The hips of a gait trainer move apart on two level rails. This piece ties one hip's bracket to its bearing blocks and drive nut.

- Datum: the plane of the blocks' front faces, at the slide's centre; x sideways, y up.
- Blocks: centred at y = ±33, each with four M4 threads on 26 x 26 mm, 5 deep.
- Nut: two M4 threads at x = 14, y = ±9, 8 deep, on the same plane.
- Bracket: a flat bar 70 mm tall and 15 thick. Its back lies 17 mm in front of the datum; four M6 screws on 44 x 54 mm come from its front.
- A sheet cover's inner face lies 14.8 mm in front, with a window 72 mm tall. Inside, the cover is 120 mm tall.
- Stop faces 122 mm apart must allow 60 mm of travel.
- Load: 1,000 N down, 160 mm in front of the bracket's back and up to 111 mm to the side of the slide's centre.
- 300 a year.

The cover decides the shape. Only what fits its 72 mm window may reach the bracket, so a pad 70 mm tall stands the full 17 mm high. Above and below it the plate drops to 12 mm, 2.8 mm behind the sheet. The plate is 104 mm tall to take in the outer block screws at y = ±46.

The width follows from the stops: 122 - 60 = 62 mm, so the plate's own edges end the travel.

All ten M4 heads sit in counterbores on one level, 8 mm above the datum. They end flush with the lower steps, and under the pad they disappear beneath the bracket.

The load makes 160 N m at the bracket. Over screws 54 mm apart that is 1.5 kN on each of two M6. The sideways lever and the weight itself add up to about 1 kN of shear on a screw. Their threads run through the full 17 mm, which suits aluminium.

Flat faces, steps and accurate holes make this a milled piece in 6061-T6.

The part in OpenSCAD (millimetres):

```openscad
// Slide plate.

$fn = 96;

BLOCK_HOLES = 26;
WAIST_GUIDE_Y = 33;
SLIDE_W = 62;
SLIDE_H = 104;
SLIDE_T = 12;
SLIDE_PAD = 17;
BRACKET_H = 70;
CLEARANCE = 4.5;  // M4
CAP_HEAD = 7;     // M4
eps = 0.01;

function both(offset, about = 0) = [about - offset, about + offset];
function grid(xs, ys) = [for (x = xs, y = ys) [x, y]];

BLOCK_PATTERN = grid(both(BLOCK_HOLES / 2), both(BLOCK_HOLES / 2));
WAIST_BLOCK_HOLES = [for (y = both(WAIST_GUIDE_Y), p = BLOCK_PATTERN) [p[0], y + p[1]]];
WAIST_NUT_HOLES = grid([14], both(9));
SLIDE_HOLES = grid(both(22), both(27));

module through_holes(places, diameter) {
    for (p = places)
        translate([p[0], p[1], -eps])
            cylinder(d = diameter, h = SLIDE_PAD + 2 * eps);
}

module counterbored(places, sink) {
    through_holes(places, CLEARANCE);
    for (p = places)
        translate([p[0], p[1], SLIDE_PAD - sink])
            cylinder(d = CAP_HEAD + 1, h = sink + eps);
}

module rectangle(x, y, radius) {
    offset(r = radius)
        offset(delta = -radius)
            square([x, y], center = true);
}

difference() {
    union() {
        linear_extrude(SLIDE_T)
            rectangle(SLIDE_W, SLIDE_H, 4);
        translate([-SLIDE_W / 2, -BRACKET_H / 2, 0])
            cube([SLIDE_W, BRACKET_H, SLIDE_PAD]);
    }
    counterbored(concat(WAIST_BLOCK_HOLES, WAIST_NUT_HOLES), SLIDE_PAD - 8);
    through_holes(SLIDE_HOLES, 6);
}
```
